A switch snaps over centre by a compression spring between a cam's crank pin and a fixed anchor pin. This part guides the spring and passes its force to the crank.

Datum: the crank pin's centre. Both pins are 5.85 mm in diameter. The anchor pin lies 118.3 mm away at OFF, 96.0 at dead centre and 106.9 at ON, always in line with the part. The spring is 21 mm outside and 14.6 inside. Its far end sits on a stirrup that rocks on the anchor pin, 11 mm short of that pin's centre; the stirrup will be pierced to suit your section. At OFF the spring must be 71.3 mm long. Its force rises from 132 to 516 N.

The cam's face runs 1.75 mm to one side of the spring's axis. Expect 5,000 operations, greased, indoors. Quantity: 6,000 a year.

With the cam's face 1.75 mm from the spring's axis, a flat plate suits better than a round rod. I take 3 mm S355, which leaves 0.25 mm beside the cam.

The head is 21 mm wide, as wide as the spring, and ends in two shoulders 36 mm from the crank pin: 118.3 − 11 − 71.3. Beyond them a 13 mm shank runs inside the coils with 0.6 mm to spare at its corners.

The anchor pin rides in a 6 mm slot in the shank. The slot allows 1 mm more than the pin's travel at either end, so the pin never bottoms. Only the head carries the spring's force. The crank pin's hole sees 516 / (6 x 3) = 29 MPa, so wear at the greased pin matters more than strength. The shank only guides, and 3.5 mm of metal on each side of the slot is enough.

The plate is pierced and blanked in a two-station die, tumbled to take the burr off the spring's path, and zinc plated.

The part in CadQuery (millimetres):

```python
"""Spring rod."""

from math import cos, radians, sin
import cadquery as cq

PLATE_T = 3
PIN = 6
CRANK_R = 42
CRANK_A = -126
ANCHOR_R = 138
DEAD_CENTRE = 54  # degrees that the cam turns from OFF to dead centre
ROD_SHOULDER = 36
ROD_W = 13
MAIN_D = 21


def polar(r, angle):
    return cq.Vector(r * cos(radians(angle)), r * sin(radians(angle)))


CRANK = polar(CRANK_R, CRANK_A)
ANCHOR = polar(ANCHOR_R, CRANK_A + DEAD_CENTRE)
ROD_L = (ANCHOR - CRANK).Length

rod_end = ROD_L + 3
slot_start = ANCHOR_R - CRANK_R - 1
slot_end = ROD_L + 1

rod = (
    cq.Workplane("XY")
    .moveTo(0, MAIN_D / 2)
    .lineTo(ROD_SHOULDER, MAIN_D / 2)
    .lineTo(ROD_SHOULDER, ROD_W / 2)
    .lineTo(rod_end, ROD_W / 2)
    .threePointArc((rod_end + ROD_W / 2, 0), (rod_end, -ROD_W / 2))
    .lineTo(ROD_SHOULDER, -ROD_W / 2)
    .lineTo(ROD_SHOULDER, -MAIN_D / 2)
    .lineTo(0, -MAIN_D / 2)
    .threePointArc((-MAIN_D / 2, 0), (0, MAIN_D / 2))
    .close()
    .extrude(PLATE_T)
)

# the four corners of the shoulder
rod = rod.edges("|Z").edges(">>X[1]").fillet(0.5)

rod = (
    rod.faces(">Z")
    .workplane(origin=(0, 0, PLATE_T))
    .hole(PIN)
    .moveTo((slot_start + slot_end) / 2, 0)
    .slot2D(slot_end - slot_start + PIN, PIN)
    .cutThruAll()
)

result = rod
```
